- Catches the latch pin that keeps a control box door shut.
- The box is 1.2 mm sheet steel, powder coated after all joining. Datum: the front edge of its side wall, and the wall's inner face.
- The pin is 5 mm in diameter. Its axis is 8 mm in front of that edge, square to the wall. Shut, its tip reaches 3.8 mm inward past the wall's inner face; open, it withdraws 6 mm.
- The door closes in front of that edge. Its inner face is 18.8 mm ahead of the edge, and its side swings past just outside the line of the wall's inner face.
- Load: a hand pulling the door, 100 N.
- No loose hardware inside the box, please; live wiring runs there.
- Indoors, humid. Sixty a year.

The pin lies in front of the box, so something must reach out from the wall to meet it. A flat tongue is enough: 20 × 39 × 5 mm, laser-cut from mild steel. It welds directly to the steel wall, which leaves no screws to work loose among the wiring, and it is coated together with the box.

Its flat face lies against the wall's inside, with 24 mm behind the edge for the weld and 15 mm in front. That leaves 3.8 mm to the door's inner face. The 5 mm thickness holds the pin's full 3.8 mm reach.

The hole is 5.5 mm, half a millimetre over the pin, to allow for a door that hangs slightly off. The metal in front of it is 4.25 mm wide. A 100 N pull shears two such sections, 100/(2 × 4.25 × 5) = 2.4 MPa. The corners are rounded to 3 mm for the hand that reaches into the open box.

The part in FreeCAD (millimetres):

```python
"""Keeper. Origin where the pin's axis crosses the plane of the wall's inner face, 8 in front of the wall's edge; x points out of the box's side, z toward the door."""

import FreeCAD as App
import Part
from FreeCAD import Vector

RIGHT = Vector(1, 0, 0)
CLEAR = {3: 3.4, 4: 4.5, 5: 5.5, 6: 6.6, 8: 9}
BOX_D = 115
KEEPER_W, KEEPER_T, KEEPER_ZS, LATCH_Z = 20, 5, (BOX_D - 24, BOX_D + 15), BOX_D + 8

keeper = Part.makeBox(KEEPER_T, KEEPER_W, KEEPER_ZS[1] - KEEPER_ZS[0], Vector(-KEEPER_T, -KEEPER_W / 2, KEEPER_ZS[0] - LATCH_Z))
keeper = keeper.makeFillet(3, [e for e in keeper.Edges if e.BoundBox.XLength > KEEPER_T / 2])
keeper = keeper.cut(Part.makeCylinder(CLEAR[5] / 2, KEEPER_T + 2, Vector(-KEEPER_T - 1, 0, 0), RIGHT))

result = keeper
Part.show(result)
```
